Wanted: the moving plate of a spring-closed, magnet-opened brake, 1,000 a year.

On one side is the magnet. Its inner pole runs from 32 to 43 across and its outer pole from 61 to 84, with the coil between them. Four springs, 8 mm across, push from it on a 72 circle at 1° and every 90°, with 442 N in all. On the other side a lining rubs between 42 and 60 across and drags the plate with up to 4 N m.

Four fixed sleeves, 7 mm across, stand on the same 72 circle at 56° and every 90°. They must guide the plate and stop it turning. Their heads, 9 across flats on the lining's side, must keep it on the magnet when the brake is taken off.

Travel is 0.25 mm when new and 0.4 when worn. A hub 30 across turns through the middle, and a rubber band encloses everything at 84. The plate can pass 100 °C.

This plate is a magnetic path first and a friction face second. Mild steel carries flux well and is cheap to laser-cut.

The thickness follows from the magnet. The inner pole's area is π/4 × (43² − 32²) = 648 mm². All its flux has to cross the plate at 43 across, and at 4.8 mm that section is π × 43 × 4.8 = 648 mm². A thinner plate would carry a higher flux density than the pole and saturate first.

The outside is 81, which covers most of the outer pole and stays at least 1 mm clear of the band. The bore of 32 clears the hub.

Four slots, 7.4 wide and open at the edge, run on the sleeves with 0.2 mm each side. They take the drag, 4 / 0.036 / 4 = 28 N each. The 9 mm heads can't pass them, so the plate stays captive. With a travel of only 0.25 mm flatness matters, so both faces are ground.

The model, in CadQuery:

```python
"""Armature."""

import cadquery as cq

BRAKE_CIRCLE = 72
BRAKE_SCREWS = 4
BRAKE_ANGLE = 56
ARMATURE_T = 4.8
PLATE_BORE = 32
ARMATURE_D = 81
BUSH_SLOT = 7.4

slots = (
    cq.Workplane("XY")
    .polarArray(BRAKE_CIRCLE / 2 + BUSH_SLOT, BRAKE_ANGLE, 360, BRAKE_SCREWS)
    .slot2D(3 * BUSH_SLOT, BUSH_SLOT)
    .extrude(ARMATURE_T)
)

armature = (
    cq.Workplane("XY")
    .circle(ARMATURE_D / 2)
    .circle(PLATE_BORE / 2)
    .extrude(ARMATURE_T)
    .cut(slots)
)

result = armature
```
